A round steel pillar, 220 mm across, has a service opening near its top. Fitters reach through it to retighten screws inside. The opening needs a cover that keeps dust and fingers out between services.

- The opening is 100 mm wide, measured straight across, and 70 mm high, with 20 mm corners.
- Two M5 threads lie level with its middle, 35 degrees to either side round the pillar. They point at the pillar's axis.
- Gusset tips begin 53 mm above the opening's middle. A weld seam begins 73 mm below it.
- The cover carries no load. It comes off with a hand tool and should lie close to the painted pillar.
- Indoors, 5 to 40 C. 200 a year.

The cover only closes a hole, so 2 mm S235 sheet is enough. It is laser cut with its screw holes, rolled to the pillar's 110 mm radius so that it lies flat all round, and painted.

The opening's edges lie 27 degrees either side of its middle and the threads at 35. I let the sheet span 80 degrees, which leaves about 10 mm of metal beyond each screw's centre and 25 mm of overlap past the opening. At 90 mm high it covers the opening by 10 mm above and below. Its top edge is then 45 mm over the middle, 8 mm short of the gussets.

The holes are 5.5 mm for M5. The corners are rounded to 10 mm, so that none is sharp in the fitter's hand.

The model, in OpenSCAD:

```openscad
// Hand cover. Z is the pillar's axis, upward; X points out through the opening's middle, which lies at z = 85.

$fn = 360;

PILLAR_D = 220;
HAND_HOLE_Z = 85;
HAND_COVER_T = 2;
HAND_COVER_H = 90;
HAND_COVER_R = 10;
HAND_COVER_ARC = 80;
HAND_COVER_SCREW_ARC = 70;
CLEARANCE = 5.5;  // M5
eps = 0.01;


// What rounding takes off the upper corner at the arc's end.
module corner() {
    rotate([0, 0, HAND_COVER_ARC / 2])
        translate([PILLAR_D / 2 - HAND_COVER_T, -HAND_COVER_R, HAND_COVER_H / 2 - HAND_COVER_R])
            rotate([90, 0, 90])
                linear_extrude(3 * HAND_COVER_T)
                    difference() {
                        square(HAND_COVER_R + eps);
                        circle(HAND_COVER_R);
                    }
}


module hand_cover() {
    translate([0, 0, HAND_HOLE_Z])
        difference() {
            rotate([0, 0, -HAND_COVER_ARC / 2])
                rotate_extrude(angle = HAND_COVER_ARC)
                    translate([PILLAR_D / 2, -HAND_COVER_H / 2])
                        square([HAND_COVER_T, HAND_COVER_H]);

            for (side = [0, 1], end = [0, 1])
                mirror([0, side, 0])
                    mirror([0, 0, end])
                        corner();

            for (s = [1, -1])
                rotate([0, 0, s * HAND_COVER_SCREW_ARC / 2])
                    translate([PILLAR_D / 2, 0, 0])
                        rotate([0, 90, 0])
                            cylinder(d = CLEARANCE, h = 3 * HAND_COVER_T, center = true);
        }
}


hand_cover();
```
